Design the hub that joins a shutter blade to its upright shaft inside a vacuum coater; 40 a year. The user sets the blade's height by hand, and at every height it must point the same way.

Datum: the shaft's axis and the blade's underside, with x towards the blade's middle.

- The shaft is 7.94 mm in diameter. A flat, 3.3 mm from its axis, faces -y along the whole range of heights. The user reaches it from that side.
- The blade is 0.8 mm sheet and begins at x = 4.5, where it is 20 mm wide. It has two 3.4 mm holes at (8, ±6.5), for M3 x 6 screws from above.
- It weighs about 50 g. Its middle is 72 mm from the shaft and its far edge 118 mm.
- The far edge should sag by no more than 1 mm through play on the shaft.
- The blade swings 75° at 90°/s. Hard stops act on the shaft, not on the blade.

A small block under the blade does it: a bore for the shaft, a screw on its flat and two threads for the blade.

The bore is reamed to 8 mm, which slides on 7.94. Over a height of 10 mm, that 0.06 mm of play lets the blade's far edge drop by 118 x 0.06/10 = 0.7 mm, within the 1 mm allowed. A block half as high would double it.

An M4 set screw enters from -y and presses on the flat, so it fixes height and direction together. The block is 20 mm wide, as the blade is at its root. That leaves 6 mm of wall for the screw's thread, and a 6 mm screw ends below the surface.

The M3 threads run right through, so they trap no air. Towards the blade the block reaches 12 mm, 4 mm past their centres; behind the shaft 3 mm of wall is left. It is milled from 304 and stays bare in the vacuum.

The model, in CadQuery:

```python
"""Blade block."""

import cadquery as cq

SHAFT_D = 8
BLADE_BLOCK = (-7, 12, 20, 10)  # from, to, width, height
BLADE_SCREWS = [(8, -13 / 2), (8, 13 / 2)]

x0, x1, width, height = BLADE_BLOCK

clamp = (
    cq.Workplane("XY")
    .moveTo((x0 + x1) / 2, 0)
    .rect(x1 - x0, width)
    .extrude(-height)
    .pushPoints([(0, 0)])
    .hole(SHAFT_D)
    .pushPoints(BLADE_SCREWS)
    .hole(3)
)

side_bore = (
    cq.Workplane("XZ")
    .moveTo(0, -height / 2)
    .circle(4 / 2)
    .extrude(width / 2)
)

result = clamp.cut(side_bore)
```
